- Closes the inlet end of a pool cleaner's valve chamber, admits the water and keeps a rocking wedge from dropping out.
- Datum: floor under the foot's centre, x forward, z up. The wedge rocks 25° about a cross axis at x 61.5, z 98.5. Its end has a 76 mm radius and is 41 wide, with 3.2 mm side cheeks.
- Two 28 mm tubes rise at 45°, 22 mm above and below the wedge's middle line. At rest the wedge lies on the lower seat; the flow must lift it.
- Chamber: 42.6 wide at the axis, widening 0.6° a side downward. The upper seat rises forward at 20°, passes 4.2 mm above the axis, square to the seat, and has a 1.5 mm recess beyond radius 77. The back wall slopes at 63° down from x -15.6, z 74.9.
- Entry from below through a 45.4 mm wide deck opening, front edge at x 39. Deck underside z 22.3; screw boss at x 45, face z 16.5.
- 76 L/min; 16 mm debris passes always. Hammer: 270 N up the tubes.
- 50,000 a year, in chlorinated water.

The flow has to start the wedge, so the opening is small and off centre: 18 × 18 mm, about half a tube's bore, set 18 mm above the middle line toward the upper tube. Its jet should pull the chamber's pressure down and lift the wedge. The plate stands 16.5 mm from the wedge's end, so a 16 mm ball gets by and nothing is sheared at the opening.

Two curved keepers, roughly 3 mm thick, stand 1 mm behind the wedge's cheeks and hold it in. They end in the seat's recess and, with two pads under the deck, carry the 270 N. The single 2.9 mm screw only stops the plate from dropping.

It is moulded in ABS with a 2.8 mm wall, in a plain two-plate tool. The sides follow the chamber's taper with about 0.2 mm of play, because water that leaks round them weakens the jet.

CAD program (FreeCAD, mm):

```python
"""Baffle plate. Stands well clear of the flapper, which therefore neither covers the inlet nor shears at its edge. Two curved keepers behind the flapper's cheeks hold it in its groove"""

import FreeCAD as App
import Part
from FreeCAD import Vector
from math import cos, radians, sin, tan

lean, axis_height = 45, 37
least_draft = 0.6
pivot_s, nose_r, nose_play = 87, 4, 0.2
seat_angle = 50
flapper_r = 76
back_angle, seat_length, ledge_depth = 63, 80.5, 1.5
keeper_r, keeper_wall = 77, 3.8
baffle_standoff, baffle_wall, baffle_width, baffle_play = 16.5, 2.8, 44.3, 0.15
baffle_draft = 0.75  # its sides follow the chamber's taper closely, so that little water goes round it
inlet_size, inlet_offset = 18, 18
baffle_screw_x, baffle_seat, baffle_tab_end = 45, 16.5, 48.8
deck_top = 25.5
deck_wall = 3.2
chest_bottom = 24.3
chest_width = 50


def xz(s, t=0):
    a = radians(lean)
    return s * cos(a) - t * sin(a), axis_height + s * sin(a) + t * cos(a)


def point(s, t=0):
    x, z = xz(s, t)
    return Vector(x, 0, z)


def step(start, length, angle):
    return start[0] + length * cos(radians(angle)), start[1] + length * sin(radians(angle))


def down_to(start, z, angle):
    return start[0] - (start[1] - z) / tan(radians(angle)), z


up_tubes = point(1) - point(0)
pivot = xz(pivot_s)
upper_seat, lower_seat = lean - seat_angle / 2, lean + seat_angle / 2


def across(s, t=0):
    """The plane square to the tubes; its x points down and forward."""
    return App.Placement(point(s, t), App.Rotation(Vector(0, 1, 0), 90 - lean))


def extruded(points, half):
    """A profile in x and z, extruded by half to each side of the middle."""
    corners = [Vector(x, -half, z) for x, z in points]
    return Part.Face(Part.makePolygon([*corners, corners[0]])).extrude(Vector(0, 2 * half, 0))


def drafted(points, height, taper):
    """A convex outline in x and y, raised from z = 0 with its sides leaning inwards by taper."""
    turn = sum(a[0] * b[1] - a[1] * b[0] for a, b in zip(points, [*points[1:], points[0]]))
    bottom = [Vector(x, y, 0) for x, y in (points if turn > 0 else points[::-1])]
    inset = height * tan(radians(taper))
    top = []
    for before, corner, after in zip([bottom[-1], *bottom[:-1]], bottom, [*bottom[1:], bottom[0]]):
        a, b = (corner - before).normalize(), (after - corner).normalize()
        top.append(corner + (b - a) * (inset / a.cross(b).z) + Vector(0, 0, height))
    wires = [Part.makePolygon([*corners, corners[0]]) for corners in (bottom, top)]
    return Part.makeLoft(wires, True, True)


def box_corners(x0, x1, y0, y1):
    return [(x0, y0), (x1, y0), (x1, y1), (x0, y1)]


def mirrored(half):
    return [*half, *((x, -y) for x, y in reversed(half) if y)]


def on_roof(length, lift=0):
    """A place along the upper seat, measured from the nose, and lifted off it."""
    return step(step(pivot, nose_r + nose_play + lift, upper_seat + 90), -length, upper_seat)


def back_corner(wall=0, lift=None):
    """Where the upper seat meets the chamber's back wall; wall: so far behind it; lift: so far above the seat, if not as far."""
    angle, lift = radians(back_angle - upper_seat), wall if lift is None else lift
    return on_roof(seat_length + wall / sin(angle) - lift / tan(angle), lift)


def baffle_face(depth=0):
    """The baffle's face, or a line so far behind it, from the chest's back wall down to the flat of its tab."""
    top = back_corner(-baffle_play, ledge_depth - 0.2)
    above = (Vector(top[0], 0, top[1]) - point(pivot_s - flapper_r - baffle_standoff - depth)).dot(up_tubes)
    start = step(top, -above / cos(radians(back_angle - lean)), back_angle)
    return start, down_to(start, baffle_seat - depth, lean + 90)


def baffle_slab(half, way=1):
    slab = drafted(box_corners(-60, 60, -half, half), 70, way * least_draft)
    return slab.translated(Vector(0, 0, baffle_seat - baffle_wall - 1))


def inlet():
    s = pivot_s - flapper_r - baffle_standoff
    upper, lower = inlet_offset + inlet_size / 2, xz(s, inlet_offset - inlet_size / 2)
    opening = extruded([xz(s + 1, upper), (lower[0] - 0.1, lower[1] + 2), (lower[0] + 0.4, lower[1] - 8), xz(s - 6, upper)], inlet_size)
    return opening.common(baffle_slab(inlet_size / 2 + 0.3))


low, under = baffle_seat - baffle_wall, deck_top - deck_wall
front = down_to(step(pivot, nose_r + nose_play, lower_seat - 90), chest_bottom, lower_seat)[0] - baffle_play
face, back = baffle_face(), baffle_face(baffle_wall)

keepers = extruded([on_roof(0, ledge_depth - 0.2), back_corner(-baffle_play, ledge_depth - 0.2), *back, (front, low), (front - 0.25, chest_bottom + 3)], baffle_width)
keepers = keepers.cut(Part.makeCylinder(keeper_r, 2 * baffle_width + 2, Vector(pivot[0], -baffle_width - 1, pivot[1]), Vector(0, 1, 0)))
keepers = keepers.cut(baffle_slab(baffle_width / 2 - keeper_wall, -1))

dam = [(front - baffle_wall, baffle_seat), (front - baffle_wall + 0.1, under + 0.2), (front - 0.1, under + 0.2), (front - 0.03, baffle_seat)]
baffle = extruded([*face, *dam, (baffle_tab_end, baffle_seat), (baffle_tab_end, low), *reversed(back)], baffle_width)
baffle = baffle.fuse(keepers).removeSplitter()
plan = mirrored([(-60, chest_width / 2), (front, chest_width / 2), (baffle_tab_end, 5)])
baffle = baffle.common(drafted(plan, 70, least_draft).translated(Vector(0, 0, low)))
sides = drafted(box_corners(-chest_width - 10, chest_width + 10, -baffle_width / 2, baffle_width / 2), 40, baffle_draft)
sides.Placement = across(pivot_s - flapper_r - baffle_standoff - baffle_wall - 1)
baffle = baffle.common(sides)
# Two pads that bear on the deck
for way in (1, -1):
    pad = drafted(box_corners(front - 1, baffle_screw_x - 2, way * 8, way * 10.4), under - baffle_seat + 1, least_draft)
    baffle = baffle.fuse(pad.translated(Vector(0, 0, baffle_seat - 1)))
baffle = baffle.removeSplitter()
baffle = baffle.cut(inlet())
baffle = baffle.cut(Part.makeCylinder(1.6, 10, Vector(baffle_screw_x, 0, baffle_seat - 5)))

result = baffle.removeSplitter()
Part.show(result)
```
